- One upper side rail of a crate well on an outdoor delivery robot. Crates are lifted over it and sometimes rested on it (200 N).
- Datum: inner face, low end; x along, y outwards, z = 0 at the level of the corner fitting's underside. Room: y 0 to 30; top at z 30.
- x = 0: corner fitting with a 9 mm hole at y 15, z 15, and two lugs 7.9 mm wide and 2.5 mm long: one at the inner face, z 15, and one at y 15, z 0.5 to 5.5.
- Inner face: tray blocks at x 130, 380 and 630, z 15; an upright at x 720 with a 6.6 mm hole at z -15.
- From below: a side panel's block at x 790, y 15. The panel starts at z -30.
- On top: a tower post over x 812 to 842, its flat foot at z 35, on a plastic saddle hollowed to a 30 mm radius. An M8 screw from below at x 827, y 15 holds it, with a washer 21 mm wide and 4 mm thick under its head, tightened to about 3.8 kN.
- The buyer wants to hang brackets anywhere along the outside.
- Outdoors; 10 a year.

The inner face has two jobs at two heights: the tray at z 15 and the upright at z -15. A 30 mm deep bar has only one slot there, so I take the 60 mm deep version of the quarter-round profile, in 6063-T6. It has two slots inside, one below for the side panel, and one outside for the buyer's brackets. The top is rounded to 30 mm where crates and forearms slide over it.

It is stock bar, sawn to 842 mm so that it ends level with the tower post. Only the low end meets a corner fitting, so only that end's upper core is tapped M8, 24 mm deep. A hollow between the two cores takes the fitting's second lug. At the other end a 9 mm hole runs down through the full depth, 15 mm from the end. The post's screw passes through it and clamps post, saddle and rail together. Its 21 mm washer reaches past the slot below, which is 16.5 mm wide inside; the bare head would bend the slot's 2 mm lips. Anodised, with the thread masked.

The part in build123d (millimetres):

```python
"""Far deck rail. Here z runs along the rail from its low end, x outwards and y up: the brief's x, y and z."""

from build123d import *

LENGTH = 1200
TOWER_X = 242
PROFILE = 30  # 30-series slotted profile, slot 8, with a 6.8 core for M8
HALF = PROFILE / 2
SLOT = [(4.1, 0), (4.1, 2), (8.25, 2), (8.25, 5.2), (4.4, 9)]  # half width, depth
CORE_D, CORE_THREAD, CORE_TAP_DEPTH = 6.8, 8, 24
IN_X = LENGTH / 2 - PROFILE
TOWER_IN_X = TOWER_X + PROFILE
DECK_RAIL_LENGTH = IN_X + TOWER_IN_X
CLEAR = {2.2: 2.5, 3: 3.4, 4: 4.5, 5: 5.5, 6: 6.6, 8: 9, 10: 10.2}
UP = (Align.CENTER, Align.CENTER, Align.MIN)


def outline(points, plane=Plane.XY):
    """A polygon through (u, v) or (u, v, corner radius)."""
    corners = [p[:2] for p in points]
    if sum(a[0] * b[1] - a[1] * b[0] for a, b in zip(corners, corners[1:] + corners[:1])) < 0:
        corners.reverse()
    with BuildSketch(plane) as s:
        Polygon(*corners, align=None)
        for p in points:
            if len(p) > 2 and p[2]:
                fillet(s.vertices().sort_by_distance((p[0], p[1], 0))[0], p[2])
    return s.sketch


def holes(*groups, plane=Plane.XY):
    """Circles, given as (diameter, centres)."""
    with BuildSketch(plane) as s:
        for d, centres in groups:
            with Locations(*centres):
                Circle(d / 2)
    return s.sketch


def t_slot(mouth, inward):
    """The slot that opens at the point mouth and runs in along inward."""
    (x, y), (i, j) = mouth, inward
    return outline([(x + i * d - j * w, y + j * d + i * w) for w, d in SLOT + [(-w, d) for w, d in SLOT[::-1]]])


def round_section(deep=False):
    """Quarter-round profile with its inner corner at the origin; the deep one goes on below with an open slot outside."""
    cell = [(10.8, 20.3), (6.2, 25.1), (1.8, 25.1), (1.8, 28.2), (9, 26.8), (14.6, 24.2), (19.3, 20.6), (18.6, 19.9), (15, 21), (12.4, 20.5)]
    with BuildSketch() as s:
        Circle(PROFILE)
        Rectangle(PROFILE, PROFILE, align=Align.MIN, mode=Mode.INTERSECT)
        slots = [((0, HALF), (1, 0)), ((HALF, 0), (0, 1))]
        if deep:
            Rectangle(PROFILE, PROFILE, align=(Align.MIN, Align.MAX))
            slots = [slots[0], ((0, -HALF), (1, 0)), ((PROFILE, -HALF), (-1, 0)), ((HALF, -PROFILE), (0, 1))]
            add(outline([(1.8, -4.9), (6.2, -4.9), (10.2, -9), (19.8, -9), (23.8, -4.9), (28.2, -4.9), (28.2, 1), (27, 7.6), (22, 7.6), (19.8, 9), (10.2, 9), (6.2, 4.9), (1.8, 4.9)]), mode=Mode.SUBTRACT)
            add(outline([(26.2, 10), (24.2, 14.6), (20.6, 19.3), (19.9, 18.6), (21, 15), (21, 12), (22.6, 10)]), mode=Mode.SUBTRACT)
            add(holes((CORE_D, [(HALF, -HALF)])), mode=Mode.SUBTRACT)
        else:
            add(outline([(v, u) for u, v in cell]), mode=Mode.SUBTRACT)
        add(outline(cell), mode=Mode.SUBTRACT)
        for slot in slots:
            add(t_slot(*slot), mode=Mode.SUBTRACT)
        add(holes((CORE_D, [(HALF, HALF)])), mode=Mode.SUBTRACT)
    return s.sketch


with BuildPart() as p:
    extrude(round_section(deep=True), DECK_RAIL_LENGTH)
    with Locations((HALF, HALF, 0)):
        Cylinder(CORE_THREAD / 2, CORE_TAP_DEPTH, align=UP, mode=Mode.SUBTRACT)
    extrude(holes((CLEAR[CORE_THREAD], [(HALF, DECK_RAIL_LENGTH - HALF)]), plane=Plane.XZ), PROFILE, both=True, mode=Mode.SUBTRACT)

result = p.part
```
